A microscope's steel platform, 30 mm thick and weighing about 420 kg together with all that stands on it, floats on air springs, and when the air is off it must sink 2.5 mm and then rest on four of these, before the top fixed to it touches the side covers at 4 mm. Each hangs from an M12 thread in the platform, over a fixed plate whose top lies 37 mm below the platform's underside in the floating position; the plate is 8 mm thick and has a 15 mm hole on the same axis. From below, an M8 × 30 screw with a 4 mm washer comes up through that hole, its washer 2.5 mm under the plate, to limit rise and sway, and it is drawn tight for transport; two stops may have to carry everything, 2060 N each, and 240 are made a year.

All its features but one lie on a single axis, so the stop is turned from S235 bar and zinc plated.

The body is 34.5 mm long, which leaves the wanted 2.5 mm of the 37 mm gap. Its 30 mm diameter covers the plate's 15 mm hole even when the platform has swayed until the M8 screw touches the hole's edge, 3.5 mm off centre. Centred, it bears on 530 mm², and 2060/530 gives 3.9 MPa.

The M8 hole is 20 mm deep. In the floating position 13 mm of the screw is engaged. Drawn tight for transport it enters 5 mm further, to 18 mm, and must not touch the bottom, or it would not clamp.

The M12 spigot has a 3 mm long undercut at its root, so that the shoulder seats flat on the platform. A 6 mm cross hole takes a tommy bar, because a round body offers a spanner no grip.

The part in CadQuery (millimetres):

```python
"""Down stop."""

import cadquery as cq

frame_top = 685
platform_z = 722
down_stop_d = 30
float_gap = 2.5
down_stop_l = platform_z - float_gap - frame_top


def make_down_stop():  # screwed into the platform
    part = (
        cq.Workplane("XY")
        .circle(down_stop_d / 2)
        .extrude(-down_stop_l)
        .faces(">Z")
        .workplane()
        .circle(9.4 / 2)
        .extrude(3)
        .faces(">Z")
        .workplane()
        .circle(12 / 2)
        .extrude(15)
        .faces(">Z")
        .chamfer(1.2)
        .faces("<Z")
        .workplane()
        .hole(8, 20)
    )
    # for a tommy bar
    cross_hole = (
        cq.Workplane("XZ", origin=(0, 0, -5))
        .circle(6 / 2)
        .extrude(down_stop_d, both=True)
    )
    return part.cut(cross_hole)


result = make_down_stop()
```
